Once the truck's battery has been rolled sideways into its bay, something must keep it from rolling out again, at both ends. The same piece should serve left and right: 300 a year.

From the bay floor and the battery's end face: the battery's underside is 32 up, and its end is flat and 196 wide. The floor is 6 mm steel with two M6 threads, 32 out from the end face and 100 apart. The body's side wall starts 72 out. Batteries vary by a few millimetres in length, and there should be no rattle.

The battery weighs 198 kg. Reckon with 3 m/s2 sideways, which is 0.6 kN. A dealer removes the stop through the side door with a hex key at every battery change. It has to stand traces of battery acid fumes.

The stop is an angle that stands against the battery's end and is screwed to the floor: 4 mm S235, laser-cut, folded once and zinc plated.

The upright is 102 high, so it covers the lowest 70 mm of the battery. It is 150 wide. If all 0.6 kN acts at its upper edge, the foot sees 600 x 102 / 365 = 168 MPa across its slots, below the 235 MPa yield.

The foot points outward, toward the door, so both screws are in reach with the battery in place. It is 52 long and stays 20 mm inside the side wall. Its holes are slots with 6 mm of travel. The stop is pushed against the battery before the screws are tightened, which takes up the differences in length and leaves no play.

The part in CadQuery (millimetres):

```python
"""Battery stop."""

import cadquery as cq

CLEAR = {3: 3.4, 4: 4.5, 5: 5.5, 6: 6.6, 8: 9, 10: 11, 12: 13.5, 16: 17.5}  # ISO 273, medium
BRACKET = 4
BATTERY_STOP_SCREWS = [(32, y) for y in (-50, 50)]
BATTERY_STOP = 102

stop = (
    cq.Workplane("XZ")
    .polyline([
        (0, BATTERY_STOP),
        (0, 0),
        (52, 0),
        (52, BRACKET),
        (BRACKET, BRACKET),
        (BRACKET, BATTERY_STOP),
    ])
    .close()
    .extrude(75, both=True)
)
stop = stop.edges(cq.selectors.NearestToPointSelector((0, 0, 0))).fillet(2 * BRACKET)
stop = stop.edges(cq.selectors.NearestToPointSelector((BRACKET, 0, BRACKET))).fillet(BRACKET)

slots = (
    cq.Workplane("XY")
    .pushPoints(BATTERY_STOP_SCREWS)
    .slot2D(6 + CLEAR[6], CLEAR[6])
    .extrude(BRACKET)
)

result = stop.cut(slots)
```
